A vacuum pump's aluminium base is cooled by a buried tube, and this piece turns each end of that tube into a water port. The tube is 8 mm outside and bent to a 171 mm radius about the pump axis; it arrives along the tangent, 16 mm below the base's top face. The port is a G1/4 female thread facing radially outward, its face 189.5 mm from the axis. Nothing may stand above the top face, reach inside radius 165 mm, where the vacuum seal runs, or go deeper than 40 mm. The water is plant water of varying quality at 3 bar, and no passage may be under 5 mm. Fitting a hose must not twist the piece in its pocket, which leaves 0.4 mm for epoxy at the sides and has inner corners of 3.2 mm radius. The two tube ends point opposite ways round the base; 3,000 pieces are needed a year.

Two bores have to meet at a right angle: one along the tube, one out to the hose. A block sawn from 24 mm square stainless bar does this with drilling and tapping, and its flat sides resist the torque of the fitting. Its four long edges are also milled to a 2 mm radius, as square ones would foul the pocket's inner corners.

The tube enters a socket 8.1 mm wide and 4 mm deep, which leaves a step for it to stop on and a gap for braze. Beyond it a 6.5 mm bore meets the 8 mm bore behind the thread, so both exceed 5 mm. The G1/4 thread is 12 mm long and has 5.4 mm of metal at each side. Behind the tube socket the wall is 24 - 18.5 - 4.05 = 1.45 mm, ample for 3 bar. Over the socket's first 2 mm the edge's radius thins it, down to nothing at the mouth; there the brazed tube itself holds the water.

The block is 32 mm high with every bore at mid-height. Turned over, it fits the other end of the tube, so one part serves both.

CAD program (FreeCAD, mm):

```python
"""Water block.

x = 0 is the port's face, 189.5 mm from the pump axis, with +x outward; y = 0 is the face that the tube enters;
z = 0 is the tube's axis, 16 mm below the base's top face. Z_WATER and Z_SEAM are the heights of that axis and
that top face over the pump's floor.
"""

from math import radians, tan

import FreeCAD as App
import Part
from FreeCAD import Vector

LEFT = Vector(-1, 0, 0)
BACK = Vector(0, 1, 0)
G14 = 13.16  # G1/4 pipe thread
THREADS = {G14: (1.337, 11.8)}  # pitch, core


def holes(places, along, d, depth, **more):
    return {"holes": places, "along": along, "d": d, "depth": depth, **more}


def tapped(places, along, size, length):
    pitch, core = THREADS[size]
    return holes(places, along, core, length + 3 * pitch, tap=size, tap_depth=length)


Z_WATER = 204
Z_SEAM = 220
LOOP_R = 171
LOOP_D = 8
SOCKET_L = 4
BLOCK = 24
BLOCK_H = 2 * (Z_SEAM - Z_WATER)
BLOCK_FACE = 189.5
BLOCK_HOLES = [tapped([Vector(0, BLOCK / 2, 0)], LEFT, G14, 12), holes([Vector(0, BLOCK / 2, 0)], LEFT, 8, 20.5),
               holes([Vector(LOOP_R - BLOCK_FACE, 0, 0)], BACK, LOOP_D + 0.1, SOCKET_L), holes([Vector(LOOP_R - BLOCK_FACE, 0, 0)], BACK, 6.5, BLOCK / 2 + 1)]


def drill(shape, *patterns):
    for h in patterns:
        r, depth, along = h["d"] / 2, h["depth"], h["along"]
        for p in h["holes"]:
            cutter = Part.makeCylinder(r, depth, p, along)
            cutter = cutter.fuse(Part.makeCone(r, 0, r / tan(radians(140 / 2)), p + along * depth, along))
            if "tap" in h:
                cutter = cutter.fuse(Part.makeCylinder(h["tap"] / 2, h["tap_depth"], p, along))
            shape = shape.cut(cutter.removeSplitter())
    return shape.removeSplitter()


block = Part.makeBox(BLOCK, BLOCK, BLOCK_H, Vector(-BLOCK, 0, -BLOCK_H / 2))
block = block.makeFillet(2, [e for e in block.Edges if abs(e.Length - BLOCK_H) < 1e-6])
block = drill(block, *BLOCK_HOLES)

result = block
Part.show(result)
```
